- Locks a small lantern door and serves as its pull.
- It slides upright in two tubes on the door's edge, both with a 2.6 mm bore. Datum: the top end of the lower tube. That tube is 22 mm long; the upper one starts 21.5 mm above the datum and is 47 mm long.
- The keeper, a sleeve on the door post, starts 24.5 mm below the datum and is deeper than any bolt needs.
- Shut, the bolt enters the keeper by at least 6 mm. Lifted, it clears it by at least 2 mm.
- It stays shut or lifted by itself, moves with under 10 N from one finger, and cannot fall out.
- Load: a 20 N tug on the shut door.
- Painted in place. 1,000 a year.

One piece of 2 mm S355 wire can be bolt, finger loop, stops and spring. Wire of that size leaves 0.3 mm all round in the bore for paint.

The loop sits between the tubes and stands about 15 mm out from the bolt's axis. Its lower neck rests on the lower tube when shut, and its upper neck meets the upper tube after 16 mm of lift, so the bolt is captive. The lower leg reaches 8 mm into the keeper and clears it by 8 mm when lifted.

A tug of 20 N at the very tip, 10.5 mm below the tube, gives 210 N·mm on 0.785 mm³: 267 MPa, below the wire's 355.

To make it stay put, the upper leg is bent 5 degrees further than it can sit, so its tip rubs in the upper tube. I expect it to slide at about 4 N, to be tested. The ends are chamfered so they do not dig in.

The part in FreeCAD (millimetres):

```python
"""Bolt. Its upper leg is a spring that rubs in the long guide, so that it stays shut or lifted.

It is drawn as it sits in the tubes: the wire is bent with its upper leg 5 degrees further toward the loop's side.
The origin is on the bolt's axis at the loop's middle, 2.7 mm above the lower tube's top end when shut; z is up.
"""

import FreeCAD as App
import Part
from FreeCAD import Vector
from math import atan2, cos, degrees, radians, sin, sqrt

WIRE_CHAMFER = 0.4                          # on cut wire ends
BOLT_D = 2
LOOP_Z, LOOP_R, LOOP_FLARE, NECK, NECK_R = 217, 3.2, 15, 2.4, 2.4
BOLT_UP = 45
BOLT_BITE = 8
GUIDE_D = 5
SHORT_GUIDE = 22
GUIDE_WALL = 1.2
KEEPER_GAP = 2.5                            # under the short guide, for the door's sag
NECK_Z = NECK / 2 + NECK_R                  # from the loop's middle to where the legs run straight
BOLT_LEAN = degrees(atan2((GUIDE_D - BOLT_D) / 2 - GUIDE_WALL, BOLT_UP - NECK_Z - WIRE_CHAMFER))      # the upper leg's tip bears on its guide
LOOP_SIDE = ((LOOP_R + NECK_R) * cos(radians(LOOP_FLARE)) - NECK_Z) / sin(radians(LOOP_FLARE))
NECK_SEAT = NECK_Z - sqrt((NECK_R - BOLT_D / 2) ** 2 - (NECK_R - GUIDE_D / 2 + GUIDE_WALL) ** 2)
KEEPER_TOP = LOOP_Z - NECK_SEAT - SHORT_GUIDE - KEEPER_GAP
BOLT_DOWN = LOOP_Z - KEEPER_TOP + BOLT_BITE

flare, lean = radians(LOOP_FLARE), radians(BOLT_LEAN)
loop_x = NECK_R + (LOOP_R + NECK_R) * sin(flare) + LOOP_SIDE * cos(flare)       # the loop's middle
neck_x, neck_z = NECK_R * (1 + sin(flare)), NECK_Z - NECK_R * cos(flare)        # where neck meets side
side_x, side_z = loop_x - LOOP_R * sin(flare), LOOP_R * cos(flare)              # where side meets loop
leg_x, leg_z = NECK_R * (1 - cos(lean)), NECK_Z + NECK_R * sin(lean)            # foot of the upper leg
leg_length = BOLT_UP - NECK_Z
bend_x, bend_z = NECK_R * (1 - sqrt(0.5)), NECK_Z - NECK_R * sqrt(0.5)          # a point within the neck's bend

bottom = Vector(0, 0, -BOLT_DOWN)
lower_leg = Vector(0, 0, -NECK_Z)
lower_neck = Vector(neck_x, 0, -neck_z)
lower_side = Vector(side_x, 0, -side_z)
upper_side = Vector(side_x, 0, side_z)
upper_neck = Vector(neck_x, 0, neck_z)
upper_leg = Vector(leg_x, 0, leg_z)
top = Vector(leg_x + leg_length * sin(lean), 0, leg_z + leg_length * cos(lean))

path = Part.Wire([
    Part.LineSegment(bottom, lower_leg).toShape(),
    Part.Arc(lower_leg, Vector(bend_x, 0, -bend_z), lower_neck).toShape(),
    Part.LineSegment(lower_neck, lower_side).toShape(),
    Part.Arc(lower_side, Vector(loop_x + LOOP_R, 0, 0), upper_side).toShape(),
    Part.LineSegment(upper_side, upper_neck).toShape(),
    Part.Arc(upper_neck, Vector(bend_x, 0, bend_z), upper_leg).toShape(),
    Part.LineSegment(upper_leg, top).toShape(),
])

profile = Part.Wire(Part.Circle(bottom, Vector(0, 0, 1), BOLT_D / 2).toShape())
bolt = path.makePipeShell([profile], True, False)
end_edges = [edge for face in bolt.Faces if isinstance(face.Surface, Part.Plane) for edge in face.Edges]
bolt = bolt.makeChamfer(WIRE_CHAMFER, end_edges)

result = bolt
Part.show(result)
```
